We need the piece that joins motor, reducer and housing at the last axis of a robot's wrist. Datum is the J6 axis; y is left, z up.

- **Behind, housing:** front 79 wide and 90 high, M5 threads at y ±29, z ±38, dowels Ø4 at (17, 39) and (−12, −39).
- **Behind, motor:** pilot Ø50 × 3, four M5 bolts on Ø70, on the diagonals, driven from behind.
- **In front, reducer:** case Ø79, pilot Ø50 × 3, six M4 screws on Ø71, first at the top, reaching 8 mm in.

The motor's and reducer's faces must be 12.5 mm apart, including a 0.5 mm gasket behind. Motor shaft and reducer input need to be in line. The reducer is greased in service, with old grease let out. Peak loads are 34 N m of twist and 45 N m of tilt. IP54; every gram counts out here. 1,500 a year.

The gasket leaves 12 mm, so this is a plate, 79 × 90 mm like the housing. A casting would still need both faces and every hole machined, so I mill it from 6061-T6 plate.

One Ø50 H7 bore runs right through and takes both pilots, which puts motor and reducer in line without a second set-up. All holes of the face are cut in the same clamping.

The threads go through: four M5 for the motor and six M4 for the reducer. The twist puts 34 / 0.0355 / 6 = 160 N on each M4, and the tilt, at worst aslant, where its upright and sideways parts add up on one housing bolt, 45 / 4 × √(1 / 0.038² + 1 / 0.029²) = 490 N on that bolt.

Two M6 grease ports enter from the top and bottom edges, at half the thickness. There they leave 3 mm of wall on each side and open into the bore between the two pilots. Being opposite, they let new grease push out the old. A notch in the lower edge marks the axis's zero. The body is tumbled and painted.

The part in CadQuery (millimetres):

```python
"""Wrist flange body. x runs forward along the J6 axis from the wrist's bending axis (J5), so the rear face is at x = 52."""

import cadquery as cq

LEAD_IN = 0.5  # chamfer on bores and shaft ends
NOTCH_D = 3
NOTCH_L = 6

J6_MOTOR_PILOT = 50
J6_MOTOR_PCD = 70
WRIST_HALF_W, WRIST_HALF_H, BODY_X = 39.5, 45, (52, 64)
J6_CASE_PCD = 71
BODY_DOWELS = [(17, 39), (-12, -39)]
BODY_T = BODY_X[1] - BODY_X[0]

body = (
    cq.Workplane("YZ", origin=(BODY_X[0], 0, 0))
    .rect(2 * WRIST_HALF_W, 2 * WRIST_HALF_H)
    .extrude(BODY_T)
    .edges("|X")
    .fillet(4)
)

body = (
    body.copyWorkplane(cq.Workplane("YZ", origin=(BODY_X[1], 0, 0)))
    # motor and reducer pilot
    .pushPoints([(0, 0)])
    .cskHole(J6_MOTOR_PILOT, J6_MOTOR_PILOT + 2 * LEAD_IN, 90)
    # J6 motor
    .polarArray(J6_MOTOR_PCD / 2, 45, 360, 4)
    .hole(5)
    # dowels
    .pushPoints(BODY_DOWELS)
    .hole(4)
    # J6 zero notch
    .pushPoints([(0, -WRIST_HALF_H)])
    .hole(NOTCH_D, NOTCH_L)
    # housing bolts
    .rarray(58, 76, 2, 2)
    .hole(5.5)
    # J6 reducer
    .polarArray(J6_CASE_PCD / 2, 90, 360, 6)
    .hole(4)
)

# J6 grease ports: inlet and outlet
for side in (1, -1):
    port_plane = cq.Plane(
        origin=(sum(BODY_X) / 2, -10 * side, WRIST_HALF_H * side),
        xDir=(1, 0, 0),
        normal=(0, 0, side),
    )
    body = (
        body.copyWorkplane(cq.Workplane(port_plane))
        .pushPoints([(0, 0)])
        .cboreHole(5, 6, 8, depth=24)
    )

result = body
```
